- Carries a flush service hatch and its gasket in the deck of a serving robot.
- Datum: middle of the deck opening, at the underside of the frame round it.
- Opening: 326 x 406. The steel frame round it is at least 20 wide, and this part is welded to its underside.
- Gasket: a foam ring 7 wide, lying 0.5 inside the opening's edge.
- Hatch: held by four M4 screws at x = ±150, y = ±190, driven from above into fixed nuts.
- Hands and plugs must pass; at least 270 x 350 has to stay open.
- Load: 100 N of dishes set down on the hatch.
- Soup may be spilled on the deck.
- One per robot, 200 a year.

Soup must not find a joint under the gasket, so the ledge is one closed ring, not four strips. It is laser cut from 1.2 mm DC01. The load is spread round the whole ring, about 100 N over 1.4 m, so thicker sheet would only add weight.

Outside it measures 346 x 426 mm, a lap of 10 mm under the frame for spot welds and sealer. Inside it leaves 286 x 366 mm open. The 20 mm that show in the opening take the gasket at the outer edge and the screws inside it, so soup in the gap round the hatch does not reach the screw holes.

Four 5.4 mm holes take M4 clinch nuts from below, each with about 9 mm of sheet left to the inner opening's rounded corner.

CAD program (build123d, mm):

```python
"""Hatch ledge, built with its underside on z = 0; the brief's datum lies on its upper face, at z = 1.2."""

from build123d import *

SKIN = 1.2
HATCH_W = 326
HATCH_L = 406
HATCH_Y = -48
HATCH_SCREWS = [(x, HATCH_Y + y) for x in (150, -150) for y in (-190, 190)]
LEDGE = 20
LEDGE_LAP = 10
CLINCH = {3: (4.2, 6.3, 1.5), 4: (5.4, 7.9, 2), 5: (6.4, 8.7, 2)}  # hole, body, height


def circles(d, points):
    """Round holes of one size."""
    with BuildSketch() as holes:
        with Locations(*points):
            Circle(d / 2)
    return holes.sketch


with BuildPart() as ledge:
    with BuildSketch():
        RectangleRounded(HATCH_W + 2 * LEDGE_LAP, HATCH_L + 2 * LEDGE_LAP, 10)
        RectangleRounded(HATCH_W - 2 * LEDGE, HATCH_L - 2 * LEDGE, 5, mode=Mode.SUBTRACT)
        add(circles(CLINCH[4][0], [(x, y - HATCH_Y) for x, y in HATCH_SCREWS]), mode=Mode.SUBTRACT)
    extrude(amount=SKIN)

result = ledge.part
```
